A bought bicycle saddle clamps on an upright pin of 22.2 mm (7/8 inch), and this part is that pin on an exercise bike. It stands on an aluminium rail, in a round seat 30.1 mm across and 6 mm below the rail's crest. An M10 countersunk screw comes up through the rail from below and reaches 17 mm above the seat's floor. The saddle's collar grips from 12 to 34 mm above that floor. A rider's 1,350 N can act 80 mm behind the pin's axis. Sweat drips on it, and it shows beside the clamp's chromed steel. Yearly need: 3,000.

Bending decides the material. The load gives 1,350 × 0.08 = 108 N m, and a 22.2 mm pin with an M10 hole up its middle has a section modulus of 1,030 mm³. That is 105 MPa, easy for C45 steel. I turn it from bar and chrome it to match the clamp.

The foot is a flange 30 mm across and 11 high. It fills the seat, stands 5 mm above the crest and ends 1 mm below the collar. Its 15 mm radius is also the screw's lever against tipping: 108 / 0.015 is about 7 kN, which an M10 screw carries. A 0.8 mm fillet eases the corner where pin meets flange.

The thread is 20 deep in a hole drilled to 24, so the screw pulls tight before it bottoms. The pin ends at 36 mm, 2 mm above the collar, with a 1 mm chamfer to lead the clamp on.

The part in OpenSCAD (millimetres):

```openscad
// Saddle stud.

$fn = 96;

STUD_D = 22.2;
STUD_L = 36;
STUD_BASE = [30, 11];
STUD_SCREW = [10, 25];
STUD_THREAD = [20, 24];

CHAMFER = 1;
FILLET = 0.8;
eps = 0.01;

// A blind tapped hole: the thread at its major diameter, and the core drilled on.
module tapped(d, pitch, thread, depth) {
    core = (d - pitch) / 2;
    rotate_extrude()
        polygon([
            [0, -eps], [d / 2, -eps], [d / 2, thread],
            [core, thread], [core, depth], [0, depth + 0.6 * core],
        ]);
}

module stud() {
    r = STUD_D / 2;
    base = STUD_BASE[0];
    h = STUD_BASE[1];

    rotate_extrude()
        polygon(concat(
            [[0, 0], [base / 2, 0], [base / 2, h]],
            // the root of the stud on its base
            [for (a = [270:-7.5:180])
                [r + FILLET + FILLET * cos(a), h + FILLET + FILLET * sin(a)]],
            [[r, STUD_L - CHAMFER], [r - CHAMFER, STUD_L], [0, STUD_L]]
        ));
}

difference() {
    stud();
    tapped(STUD_SCREW[0], 1.5, STUD_THREAD[0], STUD_THREAD[1]);
}
```
